A rover's wheel runs on one 15 x 32 x 9 mm sealed ball bearing, which must be carried out from the body into the wheel's dish and held both ways along its axis. Taking the outer face of the 3 mm side wall as zero, the bearing's inboard face lies at 36.5 mm, the wheel's middle at 56.5 and the turning hub flange at 50.5, with bolt heads that leave a 56 mm circle free in front of it. The wall has a 26 mm opening; behind it a mount offers a 25.02 mm bore and four M5 threads on 40 x 34 mm, and an 18 mm axle passes through the middle. Shocks put 590 N on the bearing, outdoors, and 200 are needed a year.

All the working faces are round and share an axis, so this is a turned piece, in 6061-T6. A 24.99 mm spigot, 9 mm long, passes the wall and enters the mount's bore by 6 mm; that, and not the sheet, centres the bearing.

The 40 mm nose is 49 mm long and ends 1.5 mm short of the hub flange. Its 31.99 mm seat grips the outer ring between a shoulder, open to 28 mm, and a retaining ring in a 33.7 mm groove. Seat and groove are cut in one chucking.

Bending at the flange is 590 N × 36 mm = 21 N m, only about 4 MPa in the 40/28 mm tube. The flange is 64 mm across and 5 mm thick, just wide enough to put the M5 heads outside the nose. The spigot's 20 mm bore clears the axle by 1 mm all round.

The part in CadQuery (millimetres):

```python
"""Bearing housing. Its spigot passes the wall and centres in the motor mount; its nose carries the bearing out into the wheel."""

import cadquery as cq

TRACK = 490
CLEAR = {3: 3.4, 4: 4.5, 5: 5.5, 6: 6.6, 8: 9}
TUB_W = 377
WALL_OUT = TUB_W / 2
PILOT_D = 25
HOUSING_SCREW_PITCH = (40, 34)
LEAD_IN = 0.4
RIM_T = 2
HUB_T = 4
HUB_X = TRACK / 2 - RIM_T - HUB_T
HUB_NOSE_L = 5
BEARING_D = 32
BEARING_W = 9
BEARING_X = HUB_X - HUB_NOSE_L - BEARING_W
SEAT_D, SEAT_FLOOR, SEAL_WINDOW = BEARING_D - 0.01, BEARING_X - WALL_OUT, 28  # K7
CLIP_GROOVE_D = 33.7
CLIP_GROOVE_W = 1.3
CLIP_LAND = 2.2
HOUSING_D, HOUSING_T, NOSE_D, NOSE_FILLET = 64, 5, 40, 1
HOUSING_L = SEAT_FLOOR + BEARING_W + CLIP_GROOVE_W + CLIP_LAND
SPIGOT_D, SPIGOT_H, SPIGOT_BORE = PILOT_D - 0.01, 9, 20

nose = cq.Workplane("XY").circle(NOSE_D / 2).extrude(HOUSING_L)
spigot = cq.Workplane("XY").circle(SPIGOT_D / 2).extrude(-SPIGOT_H)
clip_groove = (
    cq.Workplane("XY", origin=(0, 0, SEAT_FLOOR + BEARING_W))
    .circle(CLIP_GROOVE_D / 2)
    .extrude(CLIP_GROOVE_W)
)

housing = (
    cq.Workplane("XY")
    .circle(HOUSING_D / 2)
    .extrude(HOUSING_T)
    .edges("%CIRCLE")
    .chamfer(LEAD_IN)
    .union(nose)
)
housing = (
    housing.edges("%CIRCLE")
    .edges(">>Z[-2]")
    .edges(cq.selectors.RadiusNthSelector(0))
    .fillet(NOSE_FILLET)
    .union(spigot)
)
housing = (
    housing.faces(">Z").workplane().hole(SPIGOT_BORE)
    .faces(">Z").workplane().hole(SEAL_WINDOW, HOUSING_L - HOUSING_T)
    .faces(">Z").workplane().hole(SEAT_D, HOUSING_L - SEAT_FLOOR)
)
housing = housing.faces("<Z or >Z").edges().chamfer(LEAD_IN).cut(clip_groove)

result = (
    housing.copyWorkplane(cq.Workplane("XY", origin=(0, 0, HOUSING_T)))
    .rarray(*HOUSING_SCREW_PITCH, 2, 2)
    .hole(CLEAR[5])
)
```
